- Cools a controller chip that gives off 8.3 W and may reach 110 °C.
- Air: up to 55 °C at 1.5 m/s, along the card in some servers and across it in others. There is no fan.
- Datum: the chip's centre, on the board's top. A soft pad, 21 mm square, lies on the chip; its top is at 2.65 mm as fitted and loses 3 K.
- Two push pins with 2.9 mm stems stand at (−16.5, 16.5) and (16.5, −16.5). Their heads are 4.7 mm across, with the underside at 11.2 mm. A spring of 4.6 mm outside diameter sits under each head and presses on the sink; it gives its 12.8 N at 6.95 mm length.
- Room: 14.47 mm above the board; board edges 25 and 30 mm away across the card.
- At most 35 g. 50,000 a year.

Air comes from two directions, so straight fins would block one of them. This sink has pins: 15 fins at 3 mm pitch are extruded in aluminium 6063, then cross-cut at the same pitch. Each pin is 1 × 1.5 mm and 8.8 mm tall. The sink is anodised black.

In aluminium it weighs about 16 g; copper would make it 52 g, over the limit.

The springs fix the base: 11.2 − 6.95 − 2.65 = 1.6 mm thick. Round each push pin a 7 mm pocket clears the spring and the head. It removes exactly four pins, and leaves no slivers. The holes are 3 mm.

The 217 pins and the base offer about 0.0114 m². With 52 K left after the pad, the air must take 8.3 / (0.0114 × 52) = 14 W/m²K, which has to be proved in both directions. The top stands at 13.05 mm.

CAD program (FreeCAD, mm):

```python
"""Heat sink. Its origin is the middle of its underside, 2.65 mm above the brief's datum."""

import FreeCAD as App
import Part
from FreeCAD import Vector

FINS, FIN_PITCH, FIN_T, CROSS_CUT = 15, 3, 1, 1.5
SINK_H, SINK_BASE, POCKET_D = 10.4, 1.6, 7
SINK_L, SINK_W = (FINS - 1) * FIN_PITCH + FIN_T, FINS * FIN_PITCH - CROSS_CUT
PIN_OFFSET, PIN_HOLE = 16.5, 3
PIN_PLACES = [(-PIN_OFFSET, PIN_OFFSET), (PIN_OFFSET, -PIN_OFFSET)]

fins = Part.makeCompound([
    Part.makeBox(
        FIN_T,
        FIN_PITCH - CROSS_CUT,
        SINK_H - SINK_BASE,
        Vector(-SINK_L / 2 + i * FIN_PITCH, -SINK_W / 2 + j * FIN_PITCH, SINK_BASE),
    )
    for i in range(FINS)
    for j in range(FINS)
])
pockets = [
    Part.makeCylinder(POCKET_D / 2, SINK_H - SINK_BASE, Vector(x, y, SINK_BASE))
    for x, y in PIN_PLACES
]

sink = Part.makeBox(SINK_L, SINK_W, SINK_BASE, Vector(-SINK_L / 2, -SINK_W / 2, 0))
for x, y in PIN_PLACES:
    sink = sink.cut(Part.makeCylinder(PIN_HOLE / 2, SINK_BASE, Vector(x, y, 0)))
sink = sink.multiFuse(fins.cut(pockets).Solids).removeSplitter()

result = sink
Part.show(result)
```
